- Tells a disc picker whether a disc is on its nose, by blocking or clearing a slotted optical switch.
- Datum: the axis of a fixed 2 mm pivot pin. x runs outward from the disc's centre, z up, y along the pin from the middle of the switch's slot.
- Ears that hold the pin: inner faces at y -8.2 and +0.9.
- Disc: its top face lies at z -6.9 when held. Touch it near x 8.
- Floor between pin and disc: from z -5.3 to -3.5, with a window from x 4.5 to 11.5, 3.2 mm wide in y. The window's inner edge stops the swing.
- Switch: body from x 3.5 to 7.5, beam at x 5.5. Its slot is 3 mm wide, open at z 14.8 and closed at z 19.
- Disc present: beam blocked. No disc: beam clear after a swing of 13°.
- It touches a printed label, so it must press very lightly.
- 3,000 a year.

The lightest touch is the part's own weight, so there is no spring. Moulded in acetal it weighs about 0.4 g and swings freely on a steel pin. Its centre of mass lies about 4 mm outward of the pivot, so it always falls toward the disc.

The plate is 1.4 mm thick, which leaves 0.8 mm on each side in the switch's slot. A rounded toe passes through the floor's window and rests on the disc at x 8. A flag reaches up to z 18, 1 mm short of the slot's end.

With a disc, the flag covers the beam. Without one, the feeler drops 13°, the flag moves nearly 4 mm outward and clears the beam by about 1 mm. It still lies between the switch's walls, so it can't catch on them when it returns.

A plate this thin would wobble on its pin. A hub 4.5 mm thick therefore runs along the pin to y -8, and it leaves 0.2 mm at each ear.

The model, in build123d:

```python
"""Feeler. A long hub keeps it upright, and its flag never leaves the switch's slot.

The axes run as in the brief, but the origin lies on the disc's axis, 22.5 inward of the pivot and 139.5 below it."""

from build123d import *

DISC_T = 1.2
CARRY_Z = 131.4  # underside of the carried disc
FEELER_PIVOT = (22.5, 139.5)
FEELER_T = 1.4
FEELER_HUB = -8
HEAD_SENSOR = (28, 0)
HEAD_BOARD_Z = 160
ADD = Mode.ADD
CUT = Mode.SUBTRACT
PLANES = {"x": Plane.YZ, "y": Plane.XZ, "z": Plane.XY}  # sketches are in (y, z), (x, z) and (x, y)
NORMAL = {"x": 1, "y": -1, "z": 1}


class via(tuple):
    """In an outline: the point through which an arc passes from one corner to the next."""


def outline(*points):
    """A face from corners (u, v), rounded corners (u, v, r) and the middles of arcs via((u, v))."""
    edges = []
    for k, p in enumerate(points):
        if not isinstance(p, via):
            q, after = points[(k + 1) % len(points)], points[(k + 2) % len(points)]
            edges.append(Edge.make_three_point_arc(p[:2], tuple(q), after[:2]) if isinstance(q, via) else Edge.make_line(p[:2], q[:2]))
    face = Face(Wire(edges))
    face = face if face.normal_at().Z > 0 else Face(Wire([e.reversed() for e in edges[::-1]]))
    for p in points:
        if len(p) == 3:
            face = face.fillet_2d(p[2], [face.vertices().sort_by_distance((*p[:2], 0))[0]])
    return face if face.normal_at().Z > 0 else -face


def disc(d, at=(0, 0)):
    return Face(Wire.make_circle(d / 2)).translate((*at, 0))


def prism(axis, face, start, end, taper=0):
    """A sketch extruded along an axis; it narrows from start to end by the draft angle taper."""
    plane = PLANES[axis].offset(NORMAL[axis] * start)
    way = plane.z_dir * NORMAL[axis] * (end - start)
    solid = Solid.extrude(plane * face, way)
    if taper:
        sides = [f for f in solid.faces() if abs(f.normal_at().dot(plane.z_dir)) < 1e-6]
        solid = solid.draft(sides, Plane(plane.origin, z_dir=way), taper)
    return solid


def pad(axis, faces, start, end, taper=0, mode=ADD):
    add([prism(axis, face, start, end, taper) for face in (faces if isinstance(faces, list) else [faces])], mode=mode)


def pocket(axis, faces, start, end, taper=0):
    pad(axis, faces, start, end, taper, CUT)


def holes(axis, centres, d, start, end, taper=0):
    pocket(axis, [disc(d, c) for c in centres], start, end, taper)


def posts(axis, centres, d, start, end, taper=0.5):
    pad(axis, [disc(d, c) for c in centres], start, end, taper)


(x, z), toe, (flag, _) = FEELER_PIVOT, CARRY_Z + DISC_T, HEAD_SENSOR
with BuildPart() as feeler:
    pad("y", outline((x - 2.6, z + 2.4, 2), (x - 2.6, z - 2.4, 2), (29, z - 2.4, 0.5), (29.5, toe + 1), via((30.5, toe)), (31.5, toe + 1), (32.5, z + 3, 2),
                     (flag + 1.5, HEAD_BOARD_Z - 2.5, 0.5), (flag - 2.7, HEAD_BOARD_Z - 2.5, 0.5), (flag - 1.5, z + 3, 1)), -FEELER_T / 2, FEELER_T / 2)
    posts("y", [FEELER_PIVOT], 4.5, -FEELER_T / 2, FEELER_HUB, 0.6)
    holes("y", [FEELER_PIVOT], 2.2, FEELER_HUB, FEELER_T)

result = feeler.part
```
